- Rear half of a spraying drone's ring frame; 2,000 a year. Hosed down daily.
- Datum: x from centreline, y rearward of rotor centre, z above ground, mm.
- Side beams, 25 × 50, at x ±139.5, enter from the front to y 150; undersides z 572.
- Leg flanges meet it at z 568: M5 in 8 mm sleeves, x ±145, y 91 and 139.
- Arm sockets: faces centred at x ±168.8, y 191.3, z 663, turned 22° rearward, leaning 1°. M5 screws in 8 mm sleeves, 34 rearward and 26.5 forward, 24.5 up and down, their heads on an 8 mm aluminium plate inside the wall. Leads and hose pass a 25 mm hole at the face's centre. Each arm lifts 260 N, 780 from its face.
- Battery: head 208 × 106, centred y 144, on guides fixed to walls at x ±112 by M4 screws at y 144, z 604 and 674; its two 14 × 3 blades plug down at x ±12, y 213, into a socket held by M3 screws at x ±46, y 213. Latch on the +x wall: M4, y 110, z 635 and 649.
- Power board: screws x ±48, y 244 and 276, z 634. Its feeds pass 14 mm holes in the wall behind the battery, x ±12, z 683.
- Folded-arm clips: x ±160, y 110, z 640 and 654.
- Cover: rim z 699; screws x ±30, y 297, z 726.
- Tank ends at y 77; buttons on 5 mm stems in the front walls centre it, x ±125, z 685.

The hard part is carrying two arm moments of 260 N × 0.78 m = 203 N·m across a body with a battery-sized hole in it. I mould a horseshoe in PA6-GF30, open side up, with 4 mm walls and at least 1° of draft on them.

The wall behind the battery becomes the bulkhead. A 4 mm flange along its top stiffens it and also holds the battery socket. From each end a rib, 2.1 mm thick at the top and thicker below, runs nearly square on to the socket's wall, so the moment goes straight into the bulkhead. Small cores from below thin the thick spots where rib, wall and floor meet.

Each beam's end presses on the floor, so a sill 11 high and 2.8 thick crosses just behind it. Board and cover posts are cored from below against sink marks. Slides form the two beam windows; the sloping wall holes are drilled in a jig. Key holes in the bay's walls let a driver reach the socket screws, and three floor drains let water out behind the sills. Ahead of each sill, water could otherwise leave only by the 0.2 mm gaps beside the beam, so a 4 mm drain goes through the floor there on each side, at x ±123, y 115. It lies between the bay's wall and the beam, clear of the leg's flange and well ahead of the floor that the beam's end presses on.

CAD program (CadQuery, mm):

```python
"""Rear module. The bay's back wall, flanged along its top and ribbed on to both sockets, takes the rear arms' moments across the body."""

import math
import cadquery as cq

DRAFT = 1.0
SIDES = (1, -1)
MOTOR_X, MOTOR_Y = 892, 483.5
REAR_SWEEP = 22
FRONT_Z, REAR_Z = 603, 663
ARM_REACH = 738
SOCKET_BACK = -42
SOCKET_BOLTS = [(y, s * 24.5) for y in (-34, 26.5) for s in SIDES]
LEAD_HOLE, KEY_HOLE = 25, 10
FLOOR_Z = 568
BODY_WALL = 4
BODY_FILLET = 1.5
ROOT_FILLET = 1
REAR_HALF, REAR_FRONT, REAR_RIM_Z, TAIL_LEAN = 160, 80, 699, 5
BAY_HALF = 112
BAY_BACK = 200
BULKHEAD_Y, RIB_YS, BULKHEAD_RIB, WEB_DRAFT = 225, (217, 231.5), 2.2, 0.51  # the rib runs from the bay's wall nearly square on to the socket's
RIB_CORE_D, RIB_CORE_L, RIB_CORES = 2.4, 8, [(s * x, y) for x, y in ((117, 219), (149, 229)) for s in SIDES]  # cored from below where rib, wall and floor meet
SEAL_GAP = 1.3
DRAIN_D = 4
REAR_DRAINS = [(0, 300), (134, 205), (-134, 205), (123, 115), (-123, 115)]  # the last two drain the floor ahead of the sills, beside the beams
BEAM_W = 25
BEAM_H = 50
BEAM_X = 139.5
BEAM_L = 324
SILL_T, SILL_H, SILL_GAP = 2.8, 11, 3.2  # across each beam's rear end
POST_D, POST_WALL, POST_HEAD, PILOT_D = 9, 2.5, 9, 2.3  # posts for 2.9 thread-forming screws
TOWER_D = 12
TOWER_HEAD = 3
TAIL_POSTS = [(s * 30, 297, 726) for s in SIDES]
BOARD_Y = 260
BOARD_Z = 634
BOARD_HOLES = [(s * 48, t * 16) for s in SIDES for t in SIDES]
FEED_PITCH = 24
FEED_WAY_D = 14
FEED_Z = 683
INLET_Y = 213
INLET_EAR = 46
INLET_FLOAT = 1.2
PRONG_W = 14
PRONG_T = 3
BATTERY_Y = 144
GUIDE_BOLTS = (-25, -95)
LATCH_Y = 110
LATCH_BOLTS = (649, 635)
CLIP_REACH = 68
CLIP_RISE = 28
CLIP_SCREWS = (-8, -22)
REAR_CLIP_Y = 110
SKID_Y = -12
LEG_PITCH = 254
LEG_BOLT_X = 145
LEG_BOLT_Y = 24
LIMITER_D = 8
LIMITER_SINK = 9
LEG_Y = SKID_Y + LEG_PITCH / 2
GLIDE_STEM = 5
REAR_GLIDE = (125, 685)


def sin(degrees):
    return math.sin(math.radians(degrees))


def cos(degrees):
    return math.cos(math.radians(degrees))


def tan(degrees):
    return math.tan(math.radians(degrees))


def spot(frame, x, y, z):
    """A point of a frame, in the frame above it."""
    return cq.Vector(*(frame * cq.Location((x, y, z))).toTuple()[0])


def way(frame, x, y, z):
    return spot(frame, x, y, z) - spot(frame, 0, 0, 0)


HANDS = (-1, 1)
HEADINGS = (REAR_SWEEP, 180 - REAR_SWEEP)
MOTOR_PLACES = [(s * MOTOR_X, MOTOR_Y, REAR_Z) for s in SIDES]
PODS = [cq.Location(at, (0, 0, 1), heading) for at, heading in zip(MOTOR_PLACES, HEADINGS)]
SEATS = [pod * cq.Location((SOCKET_BACK - ARM_REACH, 0, 0), (0, 1, 0), DRAFT) for pod in PODS]  # the drafted walls that carry the sockets


def rod(a, b, d, d_end=None):
    """A cylinder or cone from a to b."""
    a, b = cq.Vector(a), cq.Vector(b)
    if d_end is None:
        return cq.Solid.makeCylinder(d / 2, (b - a).Length, a, b - a)
    return cq.Solid.makeCone(d / 2, d_end / 2, (b - a).Length, a, b - a)


def drafted(a, b, d, draft=DRAFT):
    """A boss or core pin of diameter d at a, which narrows toward b (widens, with a negative draft)."""
    return rod(a, b, d, d - 2 * tan(draft) * (cq.Vector(b) - cq.Vector(a)).Length)


def rect(x0, x1, y0, y1):
    return [(x0, y0), (x1, y0), (x1, y1), (x0, y1)]


def both_sides(half):
    """An outline from its +x half, which runs from front to back."""
    return half + [(-x, y) for x, y in half[::-1] if x]


def inset(outline, by):
    """An anticlockwise outline with each edge moved inward."""
    normals = []
    for (ax, ay), (bx, by_) in zip(outline, outline[1:] + outline[:1]):
        length = math.hypot(bx - ax, by_ - ay)
        normals.append(((ay - by_) / length, (bx - ax) / length))
    corners = []
    for k, (x, y) in enumerate(outline):
        (mx, my), (nx, ny) = normals[k - 1], normals[k]
        cross = mx * ny - my * nx
        corners.append((x + (by[k - 1] * ny - by[k] * my) / cross, y + (by[k] * mx - by[k - 1] * nx) / cross))
    return corners


def walls(outline, z0, z1, lean, at=None, wall=0.0):
    """A drafted prism. The outline holds at height `at`; its sides lean outward going up, and stand `wall` further in."""
    leans = lean if isinstance(lean, list) else [lean] * len(outline)
    at = z0 if at is None else at
    rims = [[cq.Vector(x, y, z) for x, y in inset(outline, [wall / cos(a) - (z - at) * tan(a) for a in leans])] for z in (z0, z1)]
    return cq.Solid.makeLoft([cq.Wire.makePolygon(rim, close=True) for rim in rims], True)


def creases(body):
    """A body's inside corners, where its faces turn by more than 15 degrees."""
    solid = body.solids().val()

    def is_crease(edge):
        middle = edge.positionAt(0.5)
        normals = [face.normalAt(middle) for face in edge.ancestors(solid, "Face").Faces()]
        m, n = normals[0], normals[-1]
        # a step out of one face and behind the other stays in the material only at an inside corner
        return m.cross(n).Length > sin(15) and solid.isInside(middle + (m - n) * 0.01)

    return body.edges().filter(is_crease)


def hole(at, along, d, depth):
    """A drilled hole, with the drill's point beyond its depth."""
    end = at + along * depth
    return rod(at - along * 0.5, end, d).fuse(rod(end, end + along * (d / 2 / tan(59)), d, 0))


def column(x, y, top, d, foot=FLOOR_Z + BODY_WALL):
    """A drafted post of diameter d at its top, filleted into the face that it stands on."""
    r = d / 2 + (top - foot) * tan(DRAFT)
    t = ROOT_FILLET / tan(45 + DRAFT / 2)
    return (
        cq.Workplane("XZ", origin=(x, y, 0))
        .moveTo(d / 2, top)
        .lineTo(r - t * sin(DRAFT), foot + t * cos(DRAFT))
        .tangentArcPoint((r + t, foot), relative=False)
        .lineTo(r + ROOT_FILLET + 0.1, foot)
        .lineTo(r, foot - 2)
        .lineTo(0, foot - 2)
        .lineTo(0, top)
        .close()
        .revolve(360, (0, 0, 0), (0, 1, 0))
    )


def posts(body, places):
    """Hollow screw posts on a module's floor, cored from below."""
    for x, y, z in places:
        body = (
            body.union(column(x, y, z, POST_D))
            .cut(drafted((x, y, z - POST_HEAD - POST_WALL), (x, y, FLOOR_Z - 1), POST_D - 2 * POST_WALL + 1, -DRAFT))
            .cut(drafted((x, y, z + 1), (x, y, z - POST_HEAD), PILOT_D + 0.1, 0.5))
        )
    return body


def towers(body, places):
    """Hollow posts that take a cover's screw from below."""
    for x, y, z in places:
        body = (
            body.union(column(x, y, z, TOWER_D))
            .cut(drafted((x, y, z - TOWER_HEAD), (x, y, FLOOR_Z - 1), TOWER_D - 2 * POST_WALL, -DRAFT))
            .cut(rod((x, y, z + 1), (x, y, z - TOWER_HEAD - 1), 3.4))
        )
    return body


def on_seat(k, y):
    return spot(SEATS[k], 0, y * HANDS[k], 0).toTuple()[:2]


REAR_OUTLINE = both_sides([(REAR_HALF, REAR_FRONT), (REAR_HALF, 138), on_seat(0, 35), on_seat(0, -53), (66, 291), (56, 319), (0, 326)])
REAR_LEANS = [*[DRAFT] * 4, *[TAIL_LEAN] * 4, *[DRAFT] * 5]
BAY = rect(-BAY_HALF, BAY_HALF, 0, BULKHEAD_Y)
REAR_TOP = REAR_RIM_Z - SEAL_GAP
LEG_BOLTS = [(s * LEG_BOLT_X, LEG_Y + t * LEG_BOLT_Y) for s in SIDES for t in SIDES]
REAR_FLANK = REAR_HALF + (FRONT_Z + CLIP_RISE - REAR_Z) * tan(DRAFT)
CLIPS = [cq.Location((s * REAR_FLANK, REAR_CLIP_Y, FRONT_Z + CLIP_RISE), (0, 0, 1), 90 - 90 * s)
         * cq.Location((0, 0, 0), (0, 1, 0), DRAFT)
         * cq.Location((0, 0, CLIP_REACH * tan(DRAFT)), (1, 0, 0), 180) for s in SIDES]
BAY_WALLS = [cq.Location((s * BAY_HALF, BATTERY_Y, REAR_RIM_Z), (0, 0, 1), 90 - 90 * s)
             * cq.Location((0, 0, 0), (0, 1, 0), -DRAFT) for s in SIDES]
BAY_BOLTS = [(wall, 0, z) for wall in BAY_WALLS for z in GUIDE_BOLTS]
BAY_BOLTS += [(BAY_WALLS[0], LATCH_Y - BATTERY_Y, z - REAR_RIM_Z) for z in LATCH_BOLTS]
GLIDES = [cq.Vector(s * REAR_GLIDE[0], REAR_FRONT - (REAR_GLIDE[1] - REAR_Z) * tan(DRAFT), REAR_GLIDE[1]) for s in SIDES]
FEED_WAYS = [cq.Vector(s * FEED_PITCH / 2, BULKHEAD_Y + (REAR_RIM_Z - FEED_Z) * tan(DRAFT), FEED_Z) for s in SIDES]
PRONGS = [rect(x - PRONG_W / 2, x + PRONG_W / 2, INLET_Y - PRONG_T / 2, INLET_Y + PRONG_T / 2) for x in (FEED_PITCH / 2, -FEED_PITCH / 2)]


def wall_holes():
    """Limiter and lead holes behind two sockets, and the holes of two clips."""
    holes = []
    for k in (0, 1):
        inward = way(SEATS[k], -1, 0, 0)
        for y, z in SOCKET_BOLTS:
            at = spot(SEATS[k], 0, y * HANDS[k], z)
            holes.append(hole(at, inward, LIMITER_D, BODY_WALL + 1))
            holes.append(rod(at - inward * 0.5, at + inward * (LIMITER_SINK / 2), LIMITER_SINK + 1, 0))
        holes.append(hole(spot(SEATS[k], 0, 0, 0), inward, LEAD_HOLE, 6))
        holes += [hole(spot(CLIPS[k], 0, 0, z), way(CLIPS[k], -1, 0, 0), 4.5, 6) for z in CLIP_SCREWS]
    return holes


def key_holes():
    """Holes in the bay's wall through which a driver reaches the rear sockets' screws. A guide covers the front ones, bungs stop the rear ones"""
    holes = []
    for y, z in SOCKET_BOLTS:
        for k in (0, 1):
            head, outward = spot(SEATS[k], 0, y * HANDS[k], z), way(SEATS[k], 1, 0, 0)
            wall = BAY_HALF + (REAR_RIM_Z - head.z) * tan(DRAFT) - BODY_WALL / 2
            holes.append(hole(head - outward * ((abs(head.x) - wall) / abs(outward.x)), outward, KEY_HOLE, 9))
    return holes


BACKWARD = cq.Vector(0, cos(DRAFT), sin(DRAFT))  # square into the drafted walls that face the front
REAR_HOLES = wall_holes() + key_holes()
REAR_HOLES += [hole(at, BACKWARD, GLIDE_STEM, BODY_WALL + 1) for at in GLIDES]
REAR_HOLES += [hole(spot(wall, 0, y, z), way(wall, 1, 0, 0), 4.5, BODY_WALL + 1) for wall, y, z in BAY_BOLTS]
REAR_HOLES += [hole(at, BACKWARD, FEED_WAY_D, BODY_WALL + 1) for at in FEED_WAYS]


def rear_skin(wall=0.0):
    """The rear module's outer body, running on past its rim: a horseshoe round the battery bay."""
    body = cq.Workplane(obj=walls(REAR_OUTLINE, FLOOR_Z + wall, REAR_RIM_Z + 5, REAR_LEANS, REAR_Z, wall))
    return body.cut(walls(BAY, FLOOR_Z - 5, REAR_RIM_Z + 10, -DRAFT, REAR_RIM_Z, -wall))


def beam_sill():
    """A rib runs across each beam's end from wall to wall, and carries the floor on which that end bears"""
    y = SKID_Y + BEAM_L / 2 + SILL_GAP
    top = FLOOR_Z + BODY_WALL + SILL_H
    return cq.Workplane(obj=walls(rect(BAY_HALF, REAR_OUTLINE[2][0], y, y + SILL_T), FLOOR_Z + 1, top, -WEB_DRAFT, top))


# the shell, with its flange and sills
sill = beam_sill()
cavity = rear_skin(BODY_WALL).cut(sill).cut(sill.mirror("YZ"))
part = (
    rear_skin()
    .union(walls(rect(-BAY_HALF - 2, BAY_HALF + 2, BAY_BACK, BULKHEAD_Y + 2), REAR_TOP - BODY_WALL, REAR_TOP, DRAFT, REAR_TOP))
    .cut(cavity)
    .cut(cq.Workplane(origin=(0, 200, REAR_TOP)).rect(600, 400).extrude(100))
)
part = creases(part).fillet(BODY_FILLET)

# the bulkhead's ribs
face = list(zip((BAY_HALF + 2, REAR_HALF), RIB_YS))
plan = face + [(x, y + BULKHEAD_RIB) for x, y in face[::-1]]
rib = cq.Workplane(obj=walls(plan, FLOOR_Z + 1, REAR_TOP, -WEB_DRAFT, REAR_TOP)).intersect(rear_skin(BODY_WALL / 2))
part = part.union(rib).union(rib.mirror("YZ"))
part = creases(part).fillet(ROOT_FILLET)
for x, y in RIB_CORES:
    part = part.cut(drafted((x, y, FLOOR_Z), (x, y, FLOOR_Z + RIB_CORE_L), RIB_CORE_D))

part = towers(part, TAIL_POSTS)
part = posts(part, [(x, BOARD_Y + y, BOARD_Z) for x, y in BOARD_HOLES])

# windows for the beams
part = part.cut(
    cq.Workplane(origin=(0, 0, FLOOR_Z + BODY_WALL))
    .pushPoints([(s * BEAM_X, REAR_FRONT + 1.5) for s in SIDES])
    .rect(BEAM_W + 0.4, 13)
    .extrude(BEAM_H + 0.4)
)

# funnels lead the battery's blades through the bulkhead's flange
for prong in PRONGS:
    part = part.cut(walls(prong, REAR_TOP - BODY_WALL, REAR_TOP, 25, wall=-INLET_FLOAT))
for s in SIDES:
    part = part.cut(drafted((s * INLET_EAR, INLET_Y, REAR_TOP), (s * INLET_EAR, INLET_Y, REAR_TOP - BODY_WALL), 3.4, -0.6))

# holes in the floor and the walls
for x, y, d in [(x, y, LIMITER_D + 0.1) for x, y in LEG_BOLTS] + [(x, y, DRAIN_D) for x, y in REAR_DRAINS]:
    part = part.cut(drafted((x, y, FLOOR_Z + BODY_WALL + 0.5), (x, y, FLOOR_Z - 1), d, -0.6))
for tool in REAR_HOLES:
    part = part.cut(tool)

result = part
```
